- Where it sits: inside the open end of a square steel tube, the handle arm of a keg gripper.
- What it does: keeps the tube's walls from caving in when two bolts clamp the tube between outside cheeks.
- Tube: 26 x 26 inside, wall 2, inner corners of radius 1.
- Bolts, measured from the tube's open end: M8 at 16 and M6 at 48, both square to the same two walls and on their centre line.
- Clamping force: allow 15 kN for both bolts together.
- It is pushed in by hand before the bolts, and must not stick out.
- Water can get into the tube.
- 20 a year.

The tube's 2 mm walls would dish under the bolts, so a solid block has to carry the clamping force from wall to wall.

Its height is 25.8, in a 26 mm tube. It slides in by hand, and each wall needs to spring only 0.1 before it bears.

The outline is a slot shape, 20 wide and 52 long, with a bolt at the centre of each round end. That leaves 10 mm from each bolt's centre to the edge, keeps clear of the tube's corners, and ends 6 inside the opening. The bearing area is about 856 mm² after the holes, so 15 kN press with 18 MPa, which is light for 6061.

The holes are 9 and 6.6, wider than the bolts: the tube's own holes locate them. The block is milled and left uncoated.

The part in build123d (millimetres):

```python
"""Arm insert. Fills the tube where the pivot bolt (M8) and the lock screw (M6) clamp it.

The origin is on the M8's axis, 16 inside the tube's open end: x runs into the tube, and z from wall to wall.
"""

import math
from collections import namedtuple
from build123d import *

LOCK_R = 32
INSERT_WIDTH = 20
ARM = 30
ARM_WALL = 2
INSERT_HEIGHT = ARM - 2 * ARM_WALL - 0.2
Z = Vector(0, 0, 1)
STANDING = (Align.CENTER, Align.CENTER, Align.MIN)
Thread = namedtuple("Thread", "d pitch core clear")
M6 = Thread(6, 1, 5, 6.6)
M8 = Thread(8, 1.25, 6.8, 9)
Drilling = namedtuple("Drilling", "at along d depth blind thread thread_depth reamed", defaults=(False, None, 0, False))


def point_of(d):
    """The height of a 118 degree drill point."""
    return d / 2 / math.tan(math.radians(59))


def drill(holes):
    """Cuts the holes in the part that is being built."""
    for hole in holes:
        with Locations(Plane(hole.at, z_dir=hole.along)):
            Cylinder(hole.d / 2, hole.depth, align=STANDING, mode=Mode.SUBTRACT)
            if hole.thread:
                Cylinder(hole.thread.d / 2, hole.thread_depth, align=STANDING, mode=Mode.SUBTRACT)
            if hole.blind:
                with Locations((0, 0, hole.depth)):
                    Cone(hole.d / 2, 0, point_of(hole.d), align=STANDING, mode=Mode.SUBTRACT)


INSERT_HOLES = [Drilling((x, 0, INSERT_HEIGHT), -Z, thread.clear, INSERT_HEIGHT) for x, thread in ((0, M8), (LOCK_R, M6))]


def insert_outline():
    with BuildSketch() as sketch:
        with Locations((LOCK_R / 2, 0)):
            SlotCenterToCenter(LOCK_R, INSERT_WIDTH)
    return sketch.sketch


with BuildPart() as part:
    extrude(insert_outline(), INSERT_HEIGHT)
    drill(INSERT_HOLES)

result = part.part
```
